- The ball of a joint between a delta robot's rod and its arm or platform.
- Datum: the ball's centre, with the stud's axis square to the rod at rest.
- Rod end: an open plastic-lined socket with an 18 mm spherical seat that reaches the ball's equator. The rod leans up to 38° either way.
- Support: a flat face 13 mm across or larger, 19 mm from the centre, with an M8 thread 13 mm deep.
- Load: up to 500 N across the axis, reversing with each pick, and 200 N along it toward the support.
- The seat slides on the ball millions of times without grease.
- Must be tightened with an open spanner.
- Food area, wet daily.
- 1,440 a year.

A plastic seat that runs dry wants a hard, smooth ball, and the food area wants stainless steel. That points to 420: turned, hardened, and ground on the ball.

The neck is 8 mm, less than half the ball, so the socket's edge stays clear when the rod leans 38°. At 12 mm from the centre it carries 500 × 12 / 50.3 = 119 MPa.

A 13 mm collar seats on the support and takes the bending once the stud is tight. It has two flats 11 mm apart for the spanner. Under it a 6.2 mm undercut lets the M8 thread run home. That is the weakest section: if the stud worked loose, it would see 500 × 21 / 23.4 = 450 MPa. Hardened 420 survives that once, but not for millions of cycles, so the stud needs thread locker.

CAD program (FreeCAD, mm):

```python
"""Ball stud."""

import math

import FreeCAD as App
import Part
from FreeCAD import Vector

PAIR = 112
STUD_Y = 37
BALL_D, NECK_D, STUD_COLLAR, STUD_FLATS = 18, 8, 13, 11
STUD_THREAD = 11


def arc(center, radius, start, end):
    """An arc in the XZ plane, between two angles in degrees from +x towards +z."""
    points = []
    for angle in (start, (start + end) / 2, end):
        a = math.radians(angle)
        points.append(center + Vector(radius * math.cos(a), 0, radius * math.sin(a)))
    return Part.Arc(*points).toShape()


STUD_SEAT = STUD_Y - PAIR / 2


def stud_section():
    seat, r = STUD_SEAT, STUD_COLLAR / 2
    neck, ball = NECK_D / 2, BALL_D / 2

    # centres of the 2 mm fillets from the neck to the collar and to the ball
    low = Vector(neck + 2, 0, seat + 7 + 2 * math.tan(math.radians(22.5)))
    high = Vector(neck + 2, 0, -math.sqrt((ball + 2) ** 2 - (neck + 2) ** 2))
    lean = math.degrees(math.atan2(high.z, high.x))
    slope_end = low - Vector(math.sqrt(2), 0, math.sqrt(2))

    thread = Part.makePolygon([
        Vector(0, 0, seat - STUD_THREAD),
        Vector(4 - 0.8, 0, seat - STUD_THREAD),
        Vector(4, 0, seat - STUD_THREAD + 0.8),
        Vector(4, 0, seat - 2),
        Vector(3.6, 0, seat - 2),
    ])
    collar = Part.makePolygon([
        Vector(3.6, 0, seat),
        Vector(r, 0, seat),
        Vector(r, 0, seat + 4.5),
        slope_end,
    ])
    edges = thread.Edges + [
        arc(Vector(3.6, 0, seat - 1.5), 0.5, 270, 180),
        Part.makeLine(Vector(3.1, 0, seat - 1.5), Vector(3.1, 0, seat - 0.5)),
        arc(Vector(3.6, 0, seat - 0.5), 0.5, 180, 90),
    ] + collar.Edges + [
        arc(low, 2, 225, 180),
        Part.makeLine(Vector(neck, 0, low.z), Vector(neck, 0, high.z)),
        arc(high, 2, 180, 180 + lean),
        arc(Vector(0, 0, 0), ball, lean, 90),
        Part.makeLine(Vector(0, 0, ball), Vector(0, 0, seat - STUD_THREAD)),
    ]
    return Part.Face(Part.Wire(edges))


stud = stud_section().revolve(Vector(0, 0, 0), Vector(0, 0, 1), 360)
for x in (STUD_FLATS / 2, -STUD_FLATS / 2 - 4):
    stud = stud.cut(Part.makeBox(4, STUD_COLLAR, 7, Vector(x, -STUD_COLLAR / 2, STUD_SEAT)))

result = stud
Part.show(result)
```
